A welding torch has to stand beside a robot's tool axis, not on it. Your part connects the two.

Datum: the floor of a slot in the robot's adapter, on the tool axis. The slot is 22.1 mm wide and 2 mm deep, across a 63 mm disc. Two M5 screws come through it at −1 and +10 mm along the slot.

The torch clamp's back face is centred 100 mm along the slot and 96 mm away from its floor. It faces back to the tool axis and is tilted so that the torch leans 10°, its front end toward the tool axis. It brings two M5 screws, 12 mm apart along the torch, and seats for two 4 mm dowels at diagonal corners, 13 mm apart across and 17 mm along; seen from the tool axis with the robot above, the upper one is on the left.

The hose drags with 30 N and may snag with 150 N, acting at the torch, 165 mm from the slot. The weld seam follows every movement, so stiffness counts. Heat and spatter; 600 a year.

Stiffness decides the section. A cranked bar, 22 mm wide and 26 mm thick, is milled in one piece from 6061-T6 plate, so no joint can shift between its ends; it is then tumbled and anodised. It slopes at 52° and bends to 10° before the clamp, with 10 mm radii at the bend.

The 22 mm width fits the slot, which stops the bar from turning on its two M5 screws. At the far end, two dowels fix the clamp's position, so a torch can be removed and put back without teaching the seam again.

Each side has a recess 2 mm deep. Sideways, that leaves a second moment of area of about 16,600 mm⁴. A 150 N snag gives 25 N·m, or some 16 MPa of bending. The usual 30 N drag bends the bar by 30 × 165³ / (3 × 69,000 × 16,600) = 0.04 mm.

The model, in CadQuery:

```python
"""Torch bracket. The slot's floor lies at z = -18 and the tool axis at x = 0, y = 0; x points along the slot to the torch, z to the robot."""

from math import cos, radians, sin, tan
import cadquery as cq

PITCH = {2: 0.4, 2.5: 0.45, 3: 0.5, 4: 0.7, 5: 0.8, 6: 1, 8: 1.25, 10: 1.5}
DRILL_POINT = 140
ADAPTER, ADAPTER_SLOT = 20, 2
BAR_WIDE, BAR_THICK, BAR_START, BAR_SLOPE, BAR_LENGTH, BAR_DROOP, BAR_ARM, BAR_ROUND = 22, 26, 2, 52, 116, 10, 27, 10
RECESS_WIDE, RECESS_DEEP, RECESS_START, RECESS_END = 16, 2, 22, 9  # in both sides of the bracket
BAR_SCREWS_X, CLAMP_SCREWS_Z, CLAMP_DOWEL, CLAMP_DOWELS = (-1, 10), (-6, 6), (4, 10), [(6.5, 8.5), (-6.5, -8.5)]


def bore(places, d, depth, core, deep):
    """Cutters for blind holes at the workplane's points: d wide to depth, after a drill that is core wide to deep."""
    tip = deep + core / 2 / tan(radians(DRILL_POINT / 2))
    cutter = (
        cq.Workplane("XZ")
        .polyline([(0, 1), (d / 2, 1), (d / 2, -depth), (core / 2, -depth), (core / 2, -deep), (0, -tip)])
        .close()
        .revolve(360, (0, 0), (0, 1))
        .val()
    )
    return places.eachpoint(lambda place: cutter.moved(place), True)


def tapped(places, d, depth):
    return bore(places, d, depth, d - PITCH[d], depth + 2 * PITCH[d])


def reamed(places, d, depth):
    return bore(places, d, depth, d - 0.2, depth + 0.6)


def point(place, x, z=0):
    """A point of the bracket's middle plane, as x and z."""
    p = (place * cq.Location((x, 0, z))).toTuple()[0]
    return p[0], p[2]


BAR_TOP = ADAPTER_SLOT - ADAPTER
BAR_ROOT = cq.Location((BAR_START, 0, BAR_TOP), (0, BAR_SLOPE, 0))
BAR_KNEE = BAR_ROOT * cq.Location((BAR_LENGTH, 0, 0), (0, BAR_DROOP - BAR_SLOPE, 0))

# the cranked bar
half = BAR_THICK / 2
top = half / sin(radians(BAR_SLOPE))
mitre = half * tan(radians(BAR_SLOPE - BAR_DROOP) / 2)
corners = [
    (BAR_START - top, BAR_TOP),
    point(BAR_KNEE, -mitre, -half),
    point(BAR_KNEE, BAR_ARM, -half),
    point(BAR_KNEE, BAR_ARM, half),
    point(BAR_KNEE, mitre, half),
    (BAR_START + top, BAR_TOP),
]
part = cq.Workplane("XZ").polyline(corners).close().extrude(BAR_WIDE / 2, both=True)
for (x, z), r in ((corners[0], 1), (corners[1], BAR_ROUND), (corners[4], BAR_ROUND)):
    part = part.edges(cq.selectors.NearestToPointSelector((x, 0, z))).fillet(r)

# The middle of the side recesses follows the crank.
root_run = BAR_LENGTH - RECESS_START
for y in (-BAR_WIDE / 2, BAR_WIDE / 2):
    along_root = (
        cq.Workplane("XZ", origin=(0, y, 0))
        .center(*point(BAR_ROOT, RECESS_START + root_run / 2))
        .slot2D(root_run + RECESS_WIDE, RECESS_WIDE, -BAR_SLOPE)
        .extrude(RECESS_DEEP, both=True)
    )
    along_arm = (
        cq.Workplane("XZ", origin=(0, y, 0))
        .center(*point(BAR_KNEE, RECESS_END / 2))
        .slot2D(RECESS_END + RECESS_WIDE, RECESS_WIDE, -BAR_DROOP)
        .extrude(RECESS_DEEP, both=True)
    )
    part = part.cut(along_root.union(along_arm))

# screws in the top, screws and dowels in the end
end_x, end_z = point(BAR_KNEE, BAR_ARM)
droop = radians(BAR_DROOP)
top_face = cq.Workplane("XY", origin=(0, 0, BAR_TOP))
end_face = cq.Workplane(cq.Plane(origin=(end_x, 0, end_z), xDir=(0, 1, 0), normal=(cos(droop), 0, -sin(droop))))
part = (
    part.cut(tapped(top_face.pushPoints([(x, 0) for x in BAR_SCREWS_X]), 5, 9.5))
    .cut(tapped(end_face.pushPoints([(0, z) for z in CLAMP_SCREWS_Z]), 5, 11))
    .cut(reamed(end_face.pushPoints(CLAMP_DOWELS), CLAMP_DOWEL[0], CLAMP_DOWEL[1] / 2 + 0.5))
)

result = part
```
